Inside a hexacopter's body, this tray carries the flight controller (48 x 72 mm, on four gel pads), a 52 mm satellite receiver, a regulator of 34 x 36 mm and a radio of 36 x 40 mm, 193 g in all. It rests on four posts at 115 mm radius from the body's centre, at 60, 120, 240 and 300 degrees from the side axis. Each post has an M3 insert for a shoulder screw, with a shoulder 4 mm across and 6 mm long, a 1 mm nylon washer and an O-ring of 2.5 mm cord. In flight the posts lean inward by up to about 2 mm, and the tray must not brace them. Bolt heads end 1 mm below the post tops. Leads rise from below beside the controller. Rotor vibration is strong, with a blade beat near 138 Hz in hover. Yearly need: 2,000.

The posts move and the tray must not stop them, so each screw passes a radial slot, 9.2 mm long and 4.2 mm wide. The 4 mm shoulder can travel 2.6 mm each way, more than the lean, while the slots' different directions keep the tray centred.

The sheet is 3.04 mm thick. With the 1 mm washer, that leaves 1.96 mm under the screw's head for the 2.5 mm O-ring, which is squeezed by about a fifth and holds the tray down without locking it. I estimate the lowest bending frequency just above 140 Hz; this is close to the blade beat and needs a vibration test.

A flat part with only holes suits laser cutting from 5052 sheet, then deburring and anodising. It has to stay flat, as the bolt heads are 1 mm below. The outline is 132 x 216 mm, narrowed to 56 mm beside the controller so that the leads can come up.

CAD program (build123d, mm):

```python
"""Avionics tray."""

from build123d import *

ARM_STEP = 60
TRAY_SCREW_R = 115
TRAY_ARMS = (1, 2, 4, 5)
TRAY_T = 3.04
TRAY_HALF = [(66, -108), (66, -88), (28, -58), (28, 50), (66, 62), (66, 108)]
TRAY_SLOT = 4.2
TRAY_FLOAT = 2.5


def both_sides(half):
    return half + [(-x, y) for x, y in reversed(half)]


with BuildPart() as tray:
    with BuildSketch() as flat:
        Polygon(*both_sides(TRAY_HALF), align=None)
        fillet(flat.vertices(), 5)
        with Locations(*[Rot(0, 0, ARM_STEP * k) * Pos(TRAY_SCREW_R, 0) for k in TRAY_ARMS]):
            SlotCenterToCenter(2 * TRAY_FLOAT, TRAY_SLOT, mode=Mode.SUBTRACT)
    extrude(amount=TRAY_T)

result = tray.part
```
